Four corner posts carry a robot arm's top plate above a column; with 300 pedestals a year that makes 1,200 posts. One post should suit all four corners.

- Height between column and top plate: 150 mm.
- Each end is held by one M6 screw on the post's axis. The upper one reaches 9.7 mm into the post.
- Two side panels meet at each post. Their inner faces lie 9.5 mm from its axis, at right angles.
- All panels are alike, with 4.5 mm holes for M4 screws at 55, 101 and 123 mm from one end. Neighbouring panels are turned end for end.
- The overturning load of 66 Nm pulls or pushes one post with up to 290 N. The panels take the sideways load.
- Inward there is 25 mm of free room.

A square bar of 19.05 mm puts both outer faces 9.5 mm from the axis, just where the panels lie. The post is therefore sawn from 6061 bar to 150 mm and needs no milling, only holes drilled and tapped in a jig.

Strength doesn't set the size: 290 N on some 290 mm², at a cross hole, is about 1 MPa. Each end has an M6 thread 12 mm deep, which takes the upper screw's 9.7 mm with room to spare.

The M4 holes run right through, so each serves whichever side faces a panel and one post fits every corner. In one direction they lie at 55, 101 and 123 mm, in the other at 95, 49 and 27 mm, as the neighbouring panel is turned over. The closest pairs are 6 mm apart in height, so the crossing holes miss each other by 2 mm. The end threads, with their drill points, stop 9.5 mm short of the nearest cross hole.

CAD program (build123d, mm):

```python
"""Pedestal post."""

from build123d import *

PITCH = {2: 0.4, 2.5: 0.45, 3: 0.5, 4: 0.7, 5: 0.8, 6: 1}
PEDESTAL_H = 150
POST_W = 19.05
PANEL_SCREWS = (55, 101, 123)
UP = (Align.CENTER, Align.CENTER, Align.MIN)
FLIP = Rot(180, 0, 0)


def on_rim(r, z, angles):
    """Places round a cylinder; their z points outward."""
    return [Rot(0, 0, a) * Pos(r, 0, z) * Rot(0, 90, 0) for a in angles]


def half_section(*points):
    """The sketch of a turned piece: (r, z), or (r, z, chamfer)."""
    out = []
    for k, p in enumerate(points):
        here = Vector(*p[:2])
        out += [here + (Vector(*points[j % len(points)][:2]) - here).normalized() * p[2] for j in (k - 1, k + 1)] if len(p) > 2 else [here]
    return Plane.XZ * Face(Wire.make_polygon(out))


def bore(places, *profile):
    """Cuts a turned hole of (r, z) at each place."""
    tool = Solid.revolve(half_section((0, profile[0][1]), *profile, *([(0, profile[-1][1])] if profile[-1][0] else [])), 360, Axis.Z)
    add([at * tool for at in places], mode=Mode.SUBTRACT)


def drilled(places, d, depth):
    bore(places, (d / 2, 0), (d / 2, -depth))


def tapped(places, d, depth):
    """A blind thread, with the core hole two pitches deeper and the drill's point."""
    core, floor = (d - PITCH[d]) / 2, depth + 2 * PITCH[d]
    bore(places, (d / 2, 0), (d / 2, -depth), (core, -depth), (core, -floor), (0, -floor - 0.6 * core))


with BuildPart() as post:
    Box(POST_W, POST_W, PEDESTAL_H, align=UP)
    tapped([Pos(0, 0, PEDESTAL_H)], 6, 12)
    tapped([FLIP], 6, 12)
    drilled([at for z in PANEL_SCREWS for at in on_rim(POST_W / 2, z, [270]) + on_rim(POST_W / 2, PEDESTAL_H - z, [0])], 4, POST_W)

result = post.part
```
